Please design the sliding jaw of an air gripper; we need 3,000 a year. Sizes in mm, closed, from the gripper's axis at the guide's floor: x outward, z toward the finger.

It slides along x in a greased, hard-anodised T-slot: foot 24.27 by 11.00, neck 12.00. A cam moves it by 8.2 while rising 10.5. The cam's head, 36 across with its top at z 5.1, has a T-slot 12.6 wide and 3.5 deep, neck 6.35; its floor slopes 38° from the axis and meets it at z 10.5. It enters from the front after the jaws. A cover lies at z 16.1, open from x 12.

The finger sits at z 22 round x 29: 12 h9 wide, 6 H9 cross slot, two M5 17 apart. Loads: finger 644 N at z 52, cam 935 N pushing, 875 pulling; all double if this jaw grips alone.

Sliding under load on two faces calls for a hard skin, so the jaw is 16MnCr5, milled, case-hardened and ground on its guide faces. The foot is 24 by 10.96 and the upright 11.96 wide, which leaves 0.04 of play.

Inboard the foot narrows to a T-hook 11.96 wide on a 5.8 neck. A jaw gripping alone takes 1,750 / sin 38° = 2,842 N square to the slope. Closed, 5.1 / cos 38° = 6.5 mm of hook is engaged, 2.8 mm wide on each side, so the pressure is 78 MPa. On the hook only the open face is ground, for 0.15 of play.

The hook's upper end is cut square to the slope, a ramp by which the entering cam spreads the jaws. The tongue above the hook ends at z 15.5, 0.6 below the cover.

The upright is 28 long: 1,288 N on a 41 mm lever gives less than 40 MPa, even across the threads.

CAD program (FreeCAD, mm):

```python
"""Jaw. Its origin is on the guide's floor under the middle of the cross slot, 29 mm out from the gripper's axis; +x is outward.
GUIDE_Z and RIDGE_Z are heights above the gripper's rear face, 44 mm below that floor."""

import math
import FreeCAD as App
import Part
from FreeCAD import Vector

WEDGE = 38  # slope of the hooks from the axis
BREAK = 0.3  # broken edge
TAP_DRILL = {3: 2.5, 5: 4.2, 6: 5.1, 8: 6.8}
DRILL_POINT = 140
BODY_D = 86
GUIDE_Z, GUIDE_W, GUIDE_H = 44, 12, 11  # T-slot: floor, width of the neck, height of the foot
FOOT_W = 24
THREAD_MOUTH = 0.4  # countersinks are this much wider than their threads, unless a mouth is given
PLAY = 0.04  # in the T-slot
JAW_L, JAW_H, JAW_W = 28, 22, GUIDE_W - PLAY  # 12 h9 for the finger
JAW_X = (BODY_D - JAW_L) / 2
FOOT_H = GUIDE_H - PLAY
JAW_CORNER = 0.5
KEY_W, KEY_DEPTH, KEY_CORNER = 6.015, 3, 0.38  # the middle of 6 H9: the cross slot locates the finger
FINGER_M, FINGER_PITCH, FINGER_SINK = 5, 17, 6.5
FINGER_THREAD, FINGER_DRILLED = 10, 11.5
TONGUE_X, TONGUE_H = 1 - JAW_X, 15.5  # reaches in under the cover and carries the hook
NOSE_R = 1  # leads the tongue into the T-slot
HOOK_NECK, HOOK_GROOVE = 5.8, 8
HOOK_END = 0.9  # the hook ends square, so far down the slope: a ramp by which the entering cam spreads the jaws
HOOK_PLAY = 0.15  # the open face of the hook is ground to leave this in the cam's slot, which stays as hardened
RIDGE_Z = 54.5  # the floors of the two sloping slots meet the axis here when closed
HOOK_T = 3.5
FINGERS = [(-FINGER_PITCH / 2, 0), (FINGER_PITCH / 2, 0)]


def rounded_block(x_min, x_max, width, height, radius):
    """Block on z = 0, centred across y, with its upright edges rounded."""
    block = Part.makeBox(x_max - x_min, width, height, Vector(x_min, -width / 2, 0))
    return block.makeFillet(radius, [e for e in block.Edges if e.BoundBox.ZLength > 1])


def point_length(d):
    return d / 2 / math.tan(math.radians(DRILL_POINT / 2))


def blind_hole(d, depth, drill, drilled, mouth):
    """Tool body of a countersunk hole, tapped or reamed to depth and drilled further; it points down from z = 0."""
    sink = (mouth - d) / 2
    point = point_length(drill)
    return Part.makeCone(d / 2, mouth / 2, sink, Vector(0, 0, -sink)).multiFuse([
        Part.makeCylinder(d / 2, depth - sink, Vector(0, 0, -depth)),
        Part.makeCylinder(drill / 2, drilled - depth, Vector(0, 0, -drilled)),
        Part.makeCone(0, drill / 2, point, Vector(0, 0, -drilled - point)),
    ])


def tapped_hole(m, depth, drilled, mouth=None):
    return blind_hole(m, depth, TAP_DRILL[m], drilled, mouth or m + THREAD_MOUTH)


def slope_plane(x, z):
    """The floor of a sloping slot, from its ridge at x, z: X runs down the slope, Z stands out of it."""
    return App.Placement(Vector(x, 0, z), App.Rotation(Vector(0, 1, 0), 90 - WEDGE))


JAW_SLOPE = slope_plane(-JAW_X, RIDGE_Z - GUIDE_Z)
HOOK_FACE, HOOK_BACK = HOOK_PLAY / 2, HOOK_T - HOOK_PLAY / 2


def slope_box(length, width, height, corner):
    """Box in the frame of the jaw's slope."""
    return Part.makeBox(length, width, height, corner).transformed(JAW_SLOPE.toMatrix())


# Foot, with its long edges broken
foot = rounded_block(TONGUE_X + NOSE_R, JAW_L / 2, FOOT_W, FOOT_H, JAW_CORNER)
section = Part.makeBox(2 * JAW_X, FOOT_W, FOOT_H, Vector(-JAW_X, -FOOT_W / 2, 0))
section = section.makeChamfer(BREAK, [e for e in section.Edges if e.BoundBox.XLength > 1])
foot = foot.common(section)

# Upright and tongue
upright = rounded_block(-JAW_L / 2, JAW_L / 2, JAW_W, JAW_H, JAW_CORNER)
upright = upright.makeChamfer(BREAK, [e for e in upright.Edges if e.BoundBox.ZMin > JAW_H - 0.01])
tongue = rounded_block(TONGUE_X, 0, JAW_W, TONGUE_H, NOSE_R)
jaw = foot.fuse(upright).fuse(tongue).removeSplitter()

# Finger seat: a cross slot with round roots and broken edges, and two threads
key = Part.makeBox(KEY_W, 2 * JAW_W, 2 * KEY_DEPTH, Vector(-KEY_W / 2, -JAW_W, JAW_H - KEY_DEPTH))
key = key.makeFillet(KEY_CORNER, [e for e in key.Edges if e.BoundBox.YLength > 1])
key_break = Part.Face(Part.makePolygon([
    Vector(-KEY_W / 2 - BREAK, -JAW_W, JAW_H),
    Vector(-KEY_W / 2, -JAW_W, JAW_H - BREAK),
    Vector(KEY_W / 2, -JAW_W, JAW_H - BREAK),
    Vector(KEY_W / 2 + BREAK, -JAW_W, JAW_H),
    Vector(-KEY_W / 2 - BREAK, -JAW_W, JAW_H),
])).extrude(Vector(0, 2 * JAW_W, 0))
jaw = jaw.cut(key).cut(key_break)
finger_hole = tapped_hole(FINGER_M, FINGER_THREAD, FINGER_DRILLED, FINGER_SINK)
for x, y in FINGERS:
    jaw = jaw.cut(finger_hole.translated(Vector(x, y, JAW_H)))

# Hook: the sloping face, the ramp at its top, its two sides, and a recess in each side for the cam's ribs
jaw = jaw.cut(slope_box(2 * JAW_L, 2 * FOOT_W, JAW_L + HOOK_FACE, Vector(-JAW_L, -FOOT_W, -JAW_L)))
jaw = jaw.cut(slope_box(JAW_L, 2 * FOOT_W, HOOK_BACK + HOOK_GROOVE, Vector(HOOK_END - JAW_L, -FOOT_W, 0)))
for width, z, height in ((JAW_W, HOOK_BACK - HOOK_T, HOOK_T), (HOOK_NECK, HOOK_BACK, HOOK_GROOVE)):
    for y in (-width / 2 - FOOT_W, width / 2):
        jaw = jaw.cut(slope_box(2 * JAW_L, FOOT_W, height, Vector(-JAW_L, y, z)))

result = jaw.removeSplitter()
Part.show(result)
```
